In a large changeover switch, a steel shaft turns a row of moulded rotors. This piece passes the torque from the shaft to the first rotor.

- Shaft end: a 14 mm square, 6 long.
- Rotor end: two hardened steel pins, 12 in diameter and 46 apart, centred on the axis. They must sit tight in this piece and slide into the rotor.
- The rotor's end has a slot 31 wide and 5 deep across it, and stands 1.2 from the fixed steel wall that the shaft comes through. Its journal, 68 in diameter, runs in a bore of 68.4.
- Torque: 25 N m, reached in some 20 ms at every transfer; 55 N m if a contact has welded.
- Lost motion between shaft and rotor should be as small as a push fit allows.
- Dry, indoors; 600 a year.

The moulded rotor can't bear the pressure of a 14 mm square only 6 mm long, but it can bear two long pins far apart. At 55 N m each pin carries 55 / 0.046 = 1.2 kN.

A flat bar 6 mm thick uses nearly the whole length of the shaft's square. It stands 1 mm out of the slot, which leaves 0.2 to the wall. The square starts at the wall, so 5.8 of it bears. The pressure on that square is the highest stress: 3T / (t·a²) = 3 × 55,000 / (5.8 × 14²) = 145 MPa, which mild steel stands. In the pin holes the mean is only 1,200 / (12 × 6) = 17 MPa, but the rotor bears on the pins beyond the bar and tilts them. With its force some 4 mm past the bar's face, so 7 from the middle of the bar, the edges of the holes see 17 × (1 + 6 × 7 / 6) = some 135 MPa, nearly as much as the square. Mild steel stands that too.

The bar is 30 wide, for a slot of 31. Its ends are rounded to a 66 mm circle, so they stay inside the journal and can't scrape the bore.

A laser cuts the outline. It isn't accurate enough for the fits, so the pin holes are reamed in a jig, 0.02 under the pins, and the square is broached to 14.05. Thin zinc plating suits the dry place.

The model, in CadQuery:

```python
"""Drive bar. Sits on the square of a deck shaft, and turns the first rotor by two pins."""

import cadquery as cq

BOTH = (-1, 1)
PRESS = 0.02  # by which a hole is reamed under its dowel pin
ROTOR_PIN = 12
ROTOR_PINS = [(s * 23, 0) for s in BOTH]
DRIVE_BAR = (66, 30, 6)
DRIVE_SQUARE = 14

length, width, thick = DRIVE_BAR
bar = (
    cq.Workplane("XY")
    .circle(length / 2)
    .extrude(thick)
    .intersect(cq.Workplane("XY").rect(length, width).extrude(thick))
)
square = cq.Workplane("XY").rect(DRIVE_SQUARE + 0.05, DRIVE_SQUARE + 0.05).extrude(thick)
pins = cq.Workplane("XY").pushPoints(ROTOR_PINS).circle((ROTOR_PIN - PRESS) / 2).extrude(thick)

result = bar.cut(square).cut(pins)
```
